This shaft takes the crank's 4.8 N·m through the wall of a tomato strainer to its press screw. Measure from the inner face of its bush.

Outward: the bush is 25 mm long with a bore of about 14.9 mm. It has a recess 0.25 mm deep at 10 mm for an O-ring 12 x 2, which the shaft carries. The crank is 8 mm hexagon bar. Its nose ends at 32.5 mm and holds a snap ring, 8.9 mm across and of 0.8 mm wire, at 35 mm. A firm pull must free it.

Inward: the press screw has a square socket, 10.45 mm at the mouth and 10.0 mm at 26 mm depth. The mouth rests at 7 mm and must be stopped at 3 mm. A spring of 9 mm outside and 6.8 mm bore starts at 29 mm, is 28 mm long as fitted, and should stay on the shaft when things are taken apart.

Wet with acid juice; 20,000 a year.

Acid juice and food contact call for stainless steel, here 304, turned from both ends.

A 14.7 mm journal runs in the bush. A 19 mm collar, 3 mm thick, bears on the bush's face and also stops the screw's socket at 3 mm. The square is 9.8 mm across and 26 mm long, so the socket slides freely. Torsion there is 4,800 / (0.208 x 9.8³) = 25 MPa. Its corners are turned down to 12.8 mm to clear the socket's corners.

Beyond the square a 6.2 mm pilot, 15 mm long, keeps the spring straight. The first 2 mm is a 7.1 mm seat that grips the end coil.

The outer end has a hexagon socket 8.1 mm across flats. It is broached from an 8.3 mm hole, so the broach cuts only the corners. Behind it a 9.6 mm recess takes the chips and lets the snap ring open. The countersink and the recess both have 30 degree ramps, which close the ring on its way in and out.

CAD program (CadQuery, mm):

```python
"""Shaft."""

import cadquery as cq
from math import cos, radians, tan

BUSH_BORE = 15
SHAFT_D, SHAFT_L = BUSH_BORE - 0.3, 52.5  # pressing the bush in takes 0.13 of this play
SHOULDER_D, SHOULDER_T = 19, 3
SQUARE, SQUARE_PLAY, SQUARE_L, SQUARE_CORNER_D = 10, 0.2, 26, 12.8
PILOT_D, PILOT_L, CHAMFER = 6.2, 15, 0.8  # guides the spring
COIL_SEAT_L, COIL_GRIP = 2, 0.3  # the spring's end coil is pushed over this seat and stays on it
SEAL_Z = 10
SEAL_GROOVE_D = 12.1
SEAL_GROOVE_W = 2.7
HEX, HEX_PLAY, HEX_DEPTH, HEX_PILOT_D, HEX_MOUTH_D = 8, 0.1, 20, 8.3, 10.2  # socket for 8 mm hexagon bar
RECESS_D, RECESS_DEPTH, RECESS_L, CLIP_RAMP = 9.6, 16.5, 2.5, 30  # the crank's snap ring opens into this recess
SPRING_D = 9
SPRING_WIRE = 1.1


def slope(angle):
    return tan(radians(angle))


SPRING_BORE = SPRING_D - 2 * SPRING_WIRE


def shaft_outer_end():
    """Radius and z, from the crank end over the journal to the shoulder."""
    r = SHAFT_D / 2
    return [(r - 1.3, SHAFT_L), (r - 0.3, SHAFT_L - 1), (r, SHAFT_L - 4), (r, 0), (SHOULDER_D / 2, 0)]


def shaft_inner_end():
    """Radius and z, from the spring's pilot over the blank of the square to the shoulder."""
    pilot, square, step = PILOT_D / 2, SQUARE_CORNER_D / 2, -SHOULDER_T - SQUARE_L
    seat = (SPRING_BORE + COIL_GRIP) / 2
    return [(pilot - CHAMFER, step - PILOT_L), (pilot, step - PILOT_L + CHAMFER), (pilot, step - 2 * COIL_SEAT_L), (seat, step - COIL_SEAT_L), (seat, step),
            (square - CHAMFER, step), (square, step + CHAMFER), (square, -SHOULDER_T), (SHOULDER_D / 2, -SHOULDER_T)]


def shaft_socket():
    """Radius and z, from the countersink to the recess behind the hexagon; ramps close the crank's snap ring on its way in and out."""
    r, mouth, recess, start = HEX_PILOT_D / 2, HEX_MOUTH_D / 2, RECESS_D / 2, SHAFT_L - RECESS_DEPTH
    return [(mouth, SHAFT_L), (r, SHAFT_L - (mouth - r) / slope(CLIP_RAMP)), (r, start), (recess, start - (recess - r) / slope(CLIP_RAMP)),
            (recess, start - RECESS_L), (r, start - RECESS_L)]


floor = SHAFT_L - HEX_DEPTH
profile = [(0, -SHOULDER_T - SQUARE_L - PILOT_L), *shaft_inner_end(), *reversed(shaft_outer_end()), *shaft_socket(), (HEX_PILOT_D / 2, floor), (0, floor)]
shaft = cq.Workplane("XZ").polyline(profile).close().revolve(360, (0, 0, 0), (0, 1, 0))

seal_groove = (
    cq.Workplane("XY")
    .workplane(offset=SEAL_Z - SEAL_GROOVE_W / 2)
    .circle(SHOULDER_D / 2)
    .circle(SEAL_GROOVE_D / 2)
    .extrude(SEAL_GROOVE_W)
)
around_square = (
    cq.Workplane("XY")
    .workplane(offset=-SHOULDER_T)
    .circle(SHOULDER_D / 2)
    .rect(SQUARE - SQUARE_PLAY, SQUARE - SQUARE_PLAY)
    .extrude(-SQUARE_L)
)
hexagon = (
    cq.Workplane("XY")
    .workplane(offset=SHAFT_L)
    .polygon(6, (HEX + HEX_PLAY) / cos(radians(30)))
    .extrude(-RECESS_DEPTH - RECESS_L)
)

result = shaft.cut(seal_groove).cut(around_square).cut(hexagon)
```
